A small air piston has a sensing magnet on its front face, and this part holds it there and joins piston to rod. Measure from the rod's shoulder back toward the piston.

The rod's 4 mm spigot passes through and screws into the piston, whose face lies at 6 mm. That face has a centring recess, 6 mm across and 1 deep. The magnet is a brittle ring, 12 x 6 x 3, bonded to the piston's face; it must not be squeezed when the rod is tightened. The cylinder bore is 15 mm, and a guide ring on the piston keeps the assembly central. In front, a rubber ring 12 mm across lies on the rod and needs a flat backing.

The part passes the piston's 124 N of push to the rod. Switches outside the cylinder have to sense the magnet. Allow for 1,500 a year.

Clamping force has to go round the magnet and not through it. The part is therefore a flange with a hub. The hub is 5.85 mm across, passes through the magnet's 6 mm hole and bears on the floor of the piston's recess, which also centres it.

The flange is 2.75 thick, so the magnet has 3.25 mm of space for its 3 mm. Tightening the rod never loads it.

The hub's end face is the smallest section. Inside its 0.3 mm chamfer it runs from 4.1 to 5.25 mm, or 8.4 mm². The push of 124 N makes 15 N/mm² there, besides the tightening.

The flange is 14.5 mm across, 0.25 mm clear of the bore all round, and backs the whole rubber ring.

It is turned from 6061-T6, which does not shield the magnet, and anodised. Hub, flange and hole are cut in one chucking, so they run true. The face for the rod's shoulder follows.

The part in build123d (millimetres):

```python
"""Piston collar. From its hub's end, which is piloted in the piston; the hub carries the magnet."""

from build123d import *

LEAD = 0.3  # lead-in chamfer
PISTON_D = 14.5
PISTON_PILOT = 1
MAGNET_ROOM = 3.25
COLLAR_T, COLLAR_HUB, COLLAR_HOLE = 2.75, 5.85, 4.1
COLLAR_L = COLLAR_T + MAGNET_ROOM + PISTON_PILOT


def half_section(*points):
    """The (radius, z) outline of a round piece."""
    with BuildSketch(Plane.XZ) as section:
        with BuildLine():
            Polyline(*points, close=True)
        make_face()
    return section.sketch


r, hub, flange = PISTON_D / 2, COLLAR_HUB / 2, COLLAR_L - COLLAR_T
with BuildPart() as collar:
    revolve(half_section((COLLAR_HOLE / 2, 0), (hub - LEAD, 0), (hub, LEAD), (hub, flange), (r - LEAD, flange), (r, flange + LEAD),
                         (r, COLLAR_L - LEAD), (r - LEAD, COLLAR_L),
                         (COLLAR_HOLE / 2 + LEAD, COLLAR_L), (COLLAR_HOLE / 2, COLLAR_L - LEAD)), Axis.Z)

result = collar.part
```
